Hinge pin wanted, 600 a year, for the joint between a cylinder rod and its bracket. Zero is the middle of the joint.

The rod's side has two PTFE-lined bushes of 8 mm bore. Their straight bores reach from 0.5 to 4 mm on either side of zero, and they run dry on the pin. The bracket's two cheeks have 8 mm holes and reach from 6.1 to 15 mm on either side.

The load is 1,963 N across the pin, reversing to 1,649 N with each stroke, while the joint swings a little. Blows of about the same size come at the stroke's ends. The pin must not wander out, and has to come out with hand tools for service. The surroundings are clean and dry.

Lined bushes last only on a hard, smooth pin, so I choose 420 stainless, turned with stock, hardened to 50 HRC and ground. A 2 mm centre hole in each end carries it for grinding. Its mouth is a 60° cone like the grinder's centre, 3.4 mm across and so 1.2 mm deep. In a 90° countersink, 0.7 mm deep, that centre would bear only on the inner edge.

The diameter is 7.95 mm. Each half of the load passes from bush to cheek on a lever of about 10.55 − 2.25 = 8.3 mm, so the pin bends by 982 × 8.3/49.3 = 165 MPa. That is low for the hardened steel.

To keep it in place, I cut a groove near each end, 7.6 mm across and 0.9 mm wide, for a DIN 471 8 × 0.8 ring. A headed pin would save one ring but need thicker bar and more turning. The rings sit 0.1 mm outside the cheeks, so the pin floats slightly and is not clamped. At 35 mm long it leaves 1.6 mm beyond each groove. Either ring comes off with pliers and the pin pushes out.

The model, in CadQuery:

```python
"""Pin."""

from math import radians, tan
import cadquery as cq

EDGE = 0.3  # broken edges
PIN_D, PIN_L, PIN_PLAY, CENTRE_D, CENTRE_CONE, CENTRE_DEPTH = 8, 35, 0.05, 2, 3.4, 4
CLIP_GROOVE_D, CLIP_GROOVE_W, CLIP_T, CLIP_PLAY = 7.6, 0.9, 0.8, 0.1  # retaining ring DIN 471 8 x 0.8
FORK_W = 30
CLIP_Z = FORK_W / 2 + CLIP_PLAY
CLIP_GROOVE_Z = CLIP_Z + CLIP_T - CLIP_GROOVE_W / 2


def round_piece(*corners):
    """A round piece, from corners (diameter, z), revolved about Z."""
    return cq.Workplane("XZ").polyline([(d / 2, z) for d, z in corners]).close().revolve(360, (0, 0), (0, 1))


def band(inner, outer, z, width):
    """A groove or a plain ring whose middle is at z."""
    return cq.Workplane("XY", origin=(0, 0, z - width / 2)).circle(outer / 2).circle(inner / 2).extrude(width)


def blind_hole(d, depth, mouth, point, z=0, way=1, cone=90):
    """A drilled hole with a countersunk mouth, entering at z."""
    tip = depth + d / 2 / tan(radians(point / 2))
    return round_piece(*[(a, z + way * b) for a, b in ((0, 0), (mouth, 0), (d, (mouth - d) / 2 / tan(radians(cone / 2))), (d, depth), (0, tip))])


d, end = PIN_D - PIN_PLAY, PIN_L / 2
pin = cq.Workplane("XY").circle(d / 2).extrude(end, both=True).faces("<Z or >Z").edges().chamfer(EDGE)
for way in (1, -1):
    pin = pin.cut(band(CLIP_GROOVE_D, PIN_D, way * CLIP_GROOVE_Z, CLIP_GROOVE_W))
    pin = pin.cut(blind_hole(CENTRE_D, CENTRE_DEPTH, CENTRE_CONE, 118, way * end, -way, 60))  # 60 degrees, as the grinder's centre

result = pin
```
